A sensor sits in the tip of each hollow fork, and its 4 mm lead has to get back to the root without being caught by the truck's leg, which rises into the fork when it is down. Two a truck, 600 a year.

Distances are from the fork's root and from its middle line. The leg comes to 15 below the top sheet and ends 820 from the root. A reinforcing plate lies along the way: its edge is 25 off the middle at the root and drifts outward by 3 degrees, up to 420 from the root. Further on there is an opening for the leg's rollers, 84 wide, from 585 to 755. The fork's side rib is 73 off the middle. The lead comes with its plug moulded on, and the plug is much thicker than the lead. Floor dirt gets everywhere.

A closed tube is out, because the plug wouldn't go through it. I use a small open channel in S235, 8 wide and 6 high with 1 mm walls. Its inside height is 4, so the lead is pressed in from the side, and a damaged one is pulled out the same way. Plain edges wouldn't keep it in: a 4 mm lead in a 4 mm gap has no squeeze, and it could work its way out over the leg. So before the channel is welded in, the edges of both walls are nipped in by 0.25 every 150 mm, onto a strip 3.5 thick. That leaves a mouth of 3.5 at six places, each 10 long, and the lead has to be squeezed by 0.5 to pass. Both walls are nipped alike because the same part lies the other way up in the other fork.

It is one straight length, 850 mm, sawn and welded under the top sheet. Its back follows the reinforcing plate's edge and simply carries on along the same 3 degree line. That drift takes it past the roller opening, 5.7 mm clear at the nearest point, and its far end still stays inside the rib. Starting 15 from the root, it ends about 110 beyond the opening, where nothing can reach the lead any more.

Being 6 high, it keeps 9 mm above the leg.

The model, in build123d:

```python
"""Lead tube. Keeps a tip sensor's lead under the fork's top, along the reinforcing plate's edge and past the rollers' opening; it is open along one side, so that the lead is pressed in with its plug on, past nips in both edges that keep it there. Drawn on its own: z runs from its end near the fork's root towards the tip, x is its height, and y runs from its back to the open side"""

from build123d import *

LEAD_TUBE_H = 6
LEAD_TUBE_W = 8
LEAD_TUBE_WALL = 1
LEAD_TUBE_L = 850
LEAD_TUBE_NIP = (0.25, 2, 10)  # how far each wall's edge goes in, over what width and length
LEAD_TUBE_NIP_Z = range(50, LEAD_TUBE_L, 150)
CUT = Mode.SUBTRACT


def span(u0, u1, v0, v1, radius=0, mode=Mode.ADD):
    """A rectangle between its edges."""
    with Locations(((u0 + u1) / 2, (v0 + v1) / 2)):
        if radius:
            RectangleRounded(abs(u1 - u0), abs(v1 - v0), radius, mode=mode)
        else:
            Rectangle(abs(u1 - u0), abs(v1 - v0), mode=mode)


half, wall = LEAD_TUBE_H / 2, LEAD_TUBE_WALL
with BuildPart() as tube:
    with BuildSketch():
        span(-half, half, 0, LEAD_TUBE_W)
        span(wall - half, half - wall, wall, LEAD_TUBE_W, mode=CUT)
    extrude(amount=LEAD_TUBE_L)
    for x, mode in ((half, CUT), (half - wall, Mode.ADD)):  # a nip moves the edges inward, and leaves a mouth of 3.5 for the 4 mm lead
        with Locations(*[(s * (x - LEAD_TUBE_NIP[0] / 2), LEAD_TUBE_W - LEAD_TUBE_NIP[1] / 2, z) for s in (-1, 1) for z in LEAD_TUBE_NIP_Z]):
            Box(*LEAD_TUBE_NIP, mode=mode)

result = tube.part
```
